The nose of a small line-following car rolls on a bought ball castor. One piece under the floor plate must hold that castor and also carry a sensor board ahead of it.

Datum: the floor plate's underside, midway between the rear screws; x forward, y left. The table is 19.3 mm below.

- Castor: body 18 mm across and 9.5 mm high above a flange 22 mm across and 2 mm thick; the ball's lowest point is 6.5 mm below the flange's upper face. 23 g; pressed in by hand.
- Four equal M2 screws from below, at x = 0 and 27, y = ±22.5, heads at one level.
- Sensor board: 1.6 mm thick, 4.3 mm holes on the front screws, its back 3 mm below the plate; a 2 mm lug lies between board and screw head.
- Plate: 1.2 mm thick, 3.5 mm locating holes at y = ±8.
- Keep clear: a cable slot from x = 11 to 17, 16 mm across.
- Ball load about 0.5 N; sheet joints stand up 1 mm.
- Five a year.

Table and castor fix one height: the flange must seat 19.3 - 6.5 = 12.8 mm below the plate. A cup of that depth, 21.4 mm across, takes the castor in an 18.3 mm bore.

The load is small, but the castor must not drop out when the car is lifted. Two claws snap 0.6 mm under its flange. They are 2 mm thick and free over about 13 mm, so they strain by 1 %. They stand at the sides, because the cable slot begins just ahead of the cup. Their ends are 2.3 mm above the table, clear of a 1 mm joint.

A ribbed channel 12 mm wide joins cup and rear screws, and two 1.8 mm arms reach the front pair. There, 3 mm bosses set the board's height and 4 mm spigots centre it. The rear bosses are 6.6 mm long, equal to boss, board and lug together, so all four heads are level. Two pins locate the piece on the plate.

Sintered PA12 gives all this in one piece, with the cup upright so that its bore comes out round.

The part in CadQuery (millimetres):

```python
"""Castor bracket. Hangs from the underside of the floor plate (LID in the names below), z = 0, on the four long screws; it carries the ball between the rear pair and the sensor board on the front pair."""

import cadquery as cq

RIM_Z = 20.5  # the floor plate's upper face, above the table
BOARD_X = 64
POST_PITCH_X, POST_PITCH_Y = 27, 45  # the four long screws
M2_CLEAR = 2.4
PIN_D = 3
PIN_H = 1.1
PIN_LEAD = 0.4
PIN_PITCH = 16
LID_T = 1.2
PCB_T = 1.6
HOOD_T = 2
CASTOR_OUT = 6.5
CASTOR_RIM_D = 22
CASTOR_RIM_T = 2
BRACKET_T, BRACKET_W, BRACKET_RIB, BRACKET_RIB_H, BRACKET_BOSS_D, BRACKET_CUP_D = 1.8, 12, 1.2, 4.5, 6, 21.4
CLAW_W, CLAW_T, CLAW_Y, CLAW_BARB, CLAW_PLAY, CLAW_LAND, CLAW_HEAD = 8, 2, 11.5, 0.6, 0.2, 0.4, 2  # two claws snap over the castor's rim
SEAT_D, SEAT_DEPTH, SEAT_CHAMFER = 18.3, 10, 0.5
SENSOR_BOSS_H = 3
SPIGOT_D = 4
SPIGOT_H = 1.2
SPIGOT_LEAD = 0.3
LID_Z = RIM_Z - LID_T
REAR_POST_X, FRONT_POST_X = BOARD_X - POST_PITCH_X / 2, BOARD_X + POST_PITCH_X / 2
POST_YS = (-POST_PITCH_Y / 2, POST_PITCH_Y / 2)
POSTS = [(x, y) for x in (REAR_POST_X, FRONT_POST_X) for y in POST_YS]
SENSOR_Z = LID_Z - SENSOR_BOSS_H  # the sensor board's back; its parts look down
HOOD_Z = SENSOR_Z - PCB_T
POST_Z = HOOD_Z - HOOD_T
PINS = [(0, s * PIN_PITCH / 2) for s in (-1, 1)]
BRACKET_H = LID_Z - CASTOR_OUT
CLAW_H = BRACKET_H + CASTOR_RIM_T + CLAW_PLAY


def pin_pair():
    """Two locating pins, standing on z = 0."""
    return (
        cq.Workplane("XY")
        .pushPoints(PINS)
        .circle(PIN_D / 2)
        .extrude(PIN_H)
        .faces(">Z")
        .edges()
        .chamfer(PIN_LEAD)
    )


tip, back, pins = CASTOR_RIM_D / 2 - CLAW_BARB, CLAW_Y + CLAW_T, pin_pair()
post = (
    cq.Workplane("XY")
    .circle(BRACKET_BOSS_D / 2)
    .extrude(-SENSOR_BOSS_H)
    .union(cq.Workplane("XY").circle(SPIGOT_D / 2).extrude(-SENSOR_BOSS_H - SPIGOT_H))
    .faces("<Z")
    .edges()
    .chamfer(SPIGOT_LEAD)
)

pocket_w = BRACKET_W - 2 * BRACKET_RIB
pocket = (
    cq.Workplane("XY", origin=(0, 0, -BRACKET_RIB_H))
    .slot2D(POST_PITCH_Y + pocket_w, pocket_w, 90)
    .extrude(BRACKET_RIB_H - BRACKET_T)
)
arms = (
    cq.Workplane("XY")
    .pushPoints([(POST_PITCH_X / 2, y) for y in POST_YS])
    .slot2D(POST_PITCH_X + BRACKET_BOSS_D, BRACKET_BOSS_D)
    .extrude(-BRACKET_T)
)
bosses = (
    cq.Workplane("XY")
    .pushPoints([(0, y) for y in POST_YS])
    .circle(BRACKET_BOSS_D / 2)
    .extrude(POST_Z - LID_Z)
)
cup = cq.Workplane("XY").circle(BRACKET_CUP_D / 2).extrude(-BRACKET_H)
claw = (
    cq.Workplane("YZ")
    .polyline([
        (CLAW_Y, 0),
        (CLAW_Y, -CLAW_H),
        (tip, -CLAW_H),
        (tip, -CLAW_H - CLAW_LAND),
        (CLAW_Y, -CLAW_H - CLAW_HEAD),
        (back, -CLAW_H - CLAW_HEAD),
        (back, 0),
    ])
    .close()
    .extrude(CLAW_W / 2, both=True)
)

bracket = (
    cq.Workplane("XY")
    .slot2D(POST_PITCH_Y + BRACKET_W, BRACKET_W, 90)
    .extrude(-BRACKET_RIB_H)
    .cut(pocket)
    .union(arms)
)
for y in POST_YS:
    bracket = bracket.union(post.translate((POST_PITCH_X, y, 0)))
bracket = (
    bracket.union(bosses)
    .union(cup)
    # seat for an 18 mm ball castor
    .faces("<Z")
    .workplane(origin=(0, 0, -BRACKET_H))
    .cskHole(SEAT_D, SEAT_D + 2 * SEAT_CHAMFER, 90, SEAT_DEPTH)
    .union(claw)
    .union(claw.mirror("XZ"))
    .union(pins)
    .copyWorkplane(cq.Workplane("XY"))
    .pushPoints([(x - REAR_POST_X, y) for x, y in POSTS])
    .hole(M2_CLEAR)
)

result = bracket
```
